- A small solenoid releases a robot joint's brake. This lever turns its push into a longer stroke on a sprung catch plate.
- Heights are from the joint's deck, x and y from its axis.
- Pivot: a 2 mm pin along y at x = -35, height 10, between two fixed ears 12.6 apart.
- Solenoid: pushes down at (-28, 0). Its tip is at height 15 when the brake is released. It gives 14 N at most and holds 6.
- Catch plate: to be pressed at (-21, ±24), where its top is then at height 7. It rises 2.2 mm and pushes back with 1.5 N.
- In between turn a ratchet, 51 across, at heights 9.7 to 10.9, and a magnetic encoder ring, 38 across, from 13.5 to 18.5.
- The catch plate slides on two fixed pins at (-24, ±17). Their heads are 5.5 across, with the tops at height 13.7.
- 1,800 a year.

The catch has to be pressed on both sides of a turning ratchet, so the lever is a fork: a cross bar above the ratchet with a tip bent down at each end. The tips stand about 4 mm outside the ratchet's teeth and reach 7 mm below the bar. With the brake released, the bar's underside is at height 14, only 0.3 mm above the heads of the plate's pins, so the bar has to stay flat.

The pivot gives arms of 7 and 14 mm. The springs' 1.5 N becomes 3 N at the solenoid, half of what it holds.

One flat blank of 1 mm sheet makes it all: two tips and two ears are bent down, then the ears are drilled in line at 2.1 mm. They measure 12 mm outside, which leaves 0.3 mm on each side.

At the solenoid's full 14 N each tip takes 3.5 N, and the 7 mm bar sees 3.5 x 24 / 1.17 = 72 MPa. Type 304 bears that, needs no plating, and is hardly magnetic beside the encoder ring.

CAD program (OpenSCAD, mm):

```openscad
// Brake lever. Here z = 0 is the underside of the bar, at height 14 above the deck; x and y are the brief's.

$fn = 96;
eps = 0.01;

SLIDER_Z = 4.5;
SLIDER_T = 2.5;
LEVER_T = 1;
LEVER_Z = 14;
LEVER_TAIL = 12;
TIP_X = -21;
TIP_Y = 24;
TIP_W = 5;
PIVOT_X = -35;
PIVOT_Z = 10;
PIVOT_D = 2;
EAR_W = 6;

// The section of a sheet of thickness t, bent down to the inside radius r.
// Its outer faces meet at the origin; it reaches a along -x and b along -y.
module bent_strip(a, b, t, r) {
    translate([-a, -t]) square([a - r - t, t]);
    translate([-t, -b]) square([t, b - r - t]);
    translate([-r - t, -r - t])
        intersection() {
            difference() {
                circle(r + t);
                circle(r);
            }
            square(r + t);
        }
}

// Two ears that are bent down to the pivot.
module lever_ears() {
    drop = PIVOT_Z - LEVER_Z;
    translate([PIVOT_X, 0, 0])
        rotate([90, 0, 90])
            linear_extrude(EAR_W, center = true)
                for (s = [0, 1])
                    mirror([s, 0])
                        translate([LEVER_TAIL / 2, LEVER_T])
                            bent_strip(LEVER_TAIL / 2, LEVER_T - drop + EAR_W / 2, LEVER_T, LEVER_T);
}

module lever_tip() {
    rotate([90, 0, 0])
        linear_extrude(TIP_W, center = true)
            translate([TIP_X + LEVER_T / 2, LEVER_T])
                bent_strip(6 + LEVER_T / 2, LEVER_T + LEVER_Z - SLIDER_Z - SLIDER_T, LEVER_T, LEVER_T);
}

module lever_outline() {
    back = PIVOT_X + EAR_W / 2 + 1.5;
    front = TIP_X - 2.5;
    half = TIP_Y + TIP_W / 2;
    tail_l = EAR_W + 1.5;
    tail_w = LEVER_TAIL - 4 * LEVER_T - 1;

    polygon([
        [back, -(half - TIP_W)], [TIP_X - 6, -half], [front, -half],
        [front, half], [TIP_X - 6, half], [back, half - TIP_W]
    ]);
    translate([back - tail_l, -tail_w / 2]) square([tail_l + eps, tail_w]);
}

difference() {
    union() {
        linear_extrude(LEVER_T) lever_outline();
        lever_ears();
        for (side = [-1, 1])
            translate([0, side * TIP_Y, 0]) lever_tip();
    }
    translate([PIVOT_X, 0, PIVOT_Z - LEVER_Z])
        rotate([90, 0, 0])
            cylinder(h = LEVER_TAIL + 2, r = PIVOT_D / 2 + 0.05, center = true);
}
```
